A combat robot's wheel is driven by a gear on its inboard side, which also holds the wheel's bearings. Take the gear's inner face as zero. The pinion has 12 teeth of module 0.8, 20 degrees, with a profile shift of +0.3, lies 24 mm from the axle, and must be reduced 4:1. Two bushes, 5 x 7 x 5 mm with 1 mm flanges, run on a 5 mm axle between the chassis at -0.3 mm and the flank at 22.5 mm. The plastic wheel core, bored 11.3 mm, meets the gear at 5 mm and is held by three 2.9 mm tapping screws on an 11.5 mm radius, with heads 2.4 mm high on the inboard side. Peak torque is 0.3 N m, and landings put 670 N on the tyre, whose middle lies at 13 mm. Mass is tight; four a year.

A 4:1 reduction needs 48 teeth, and a profile shift of -0.3 keeps the 24 mm centre distance. The tooth force is only 0.3 N m / 19.2 mm = 16 N, so light 7075 will do, turned, hobbed and hard anodised against wear. The teeth are 5 mm wide. A 32 mm recess, 3 mm deep, sinks the screw heads below the inner face and leaves a 2 mm web. I make the hub in one piece with the gear, so teeth and bushes share one axis. It is 11 mm across, bored 7 mm, and runs from 1 to 21.2 mm. With a flange at each end, that leaves 0.3 mm of play at the chassis and at the flank. The hub's length sets the bushes wide apart, on either side of the tyre's middle, so a landing doesn't tip the wheel.

The model, in build123d:

```python
"""Wheel gear."""

from math import acos, cos, degrees, pi, radians, sin, tan
from build123d import *

LEAD_IN = 0.3
END_PLAY = 0.3  # at each end of the wheel
WELL_X = 85.5
MODULE = 0.8
GEAR_TEETH = 48
SHIFT = 0.3
BACKLASH = 0.1
GEAR_X, GEAR_W, GEAR_RECESS_D, GEAR_RECESS = 63, 5, 32, 3
BUSH_D = 7
BUSH_FLANGE_T = 1
HUB_D, HUB_ENDS = 11, (BUSH_FLANGE_T, WELL_X - END_PLAY - BUSH_FLANGE_T - GEAR_X)  # from the gear's inner face
CORE_SCREWS = 3
CORE_SCREW_R = 11.5
BASE = (Align.CENTER, Align.CENTER, Align.MIN)


def polar(radius, angle):
    return radius * cos(radians(angle)), radius * sin(radians(angle))


def gear_outline(teeth, shift):
    """Involute teeth of 20 degrees, one of them on +x."""
    pitch_r, pressure = MODULE * teeth / 2, radians(20)
    base_r, tip_r, root_r = pitch_r * cos(pressure), pitch_r + MODULE * (1 + shift), pitch_r - MODULE * (1.25 - shift)
    thick = MODULE * (pi / 2 + 2 * shift * tan(pressure)) - BACKLASH

    def half(r):
        roll = acos(min(base_r / r, 1))
        return degrees(thick / (2 * pitch_r) + tan(pressure) - pressure - tan(roll) + roll)

    low = root_r + 0.4 * MODULE
    flank = [(r, half(r)) for r in (low, (low + tip_r) / 2, tip_r)]
    foot, step = half(low) + degrees(0.2 * MODULE / root_r), 360 / teeth
    with BuildSketch() as outline:
        with BuildLine():
            for k in range(teeth):
                at = k * step
                for way in (-1, 1):
                    Line(polar(root_r, at + way * foot), polar(low, at + way * half(low)))
                    ThreePointArc(*[polar(r, at + way * a) for r, a in flank])
                ThreePointArc(*[polar(tip_r, at + way * half(tip_r)) for way in (-1, 0, 1)])
                ThreePointArc(*[polar(root_r, at + a) for a in (foot, step / 2, step - foot)])
        make_face()
    return outline.sketch


CORE_SCREW_PLACES = [polar(CORE_SCREW_R, k * 360 / CORE_SCREWS) for k in range(CORE_SCREWS)]

with BuildPart() as gear:
    extrude(gear_outline(GEAR_TEETH, -SHIFT), GEAR_W)
    Cylinder(GEAR_RECESS_D / 2, GEAR_RECESS, align=BASE, mode=Mode.SUBTRACT)
    with Locations((0, 0, HUB_ENDS[0])):
        Cylinder(HUB_D / 2, HUB_ENDS[1] - HUB_ENDS[0], align=BASE)
    chamfer(gear.edges().group_by(Axis.Z)[-1], LEAD_IN)
    with Locations(Plane.XY.offset(HUB_ENDS[1])):
        CounterSinkHole(BUSH_D / 2, BUSH_D / 2 + LEAD_IN, counter_sink_angle=90)
    with Locations((0, 0, HUB_ENDS[0])):
        Cone(BUSH_D / 2 + LEAD_IN, BUSH_D / 2, LEAD_IN, align=BASE, mode=Mode.SUBTRACT)
    with Locations(CORE_SCREW_PLACES):
        Hole(3.2 / 2)

result = gear.part
```
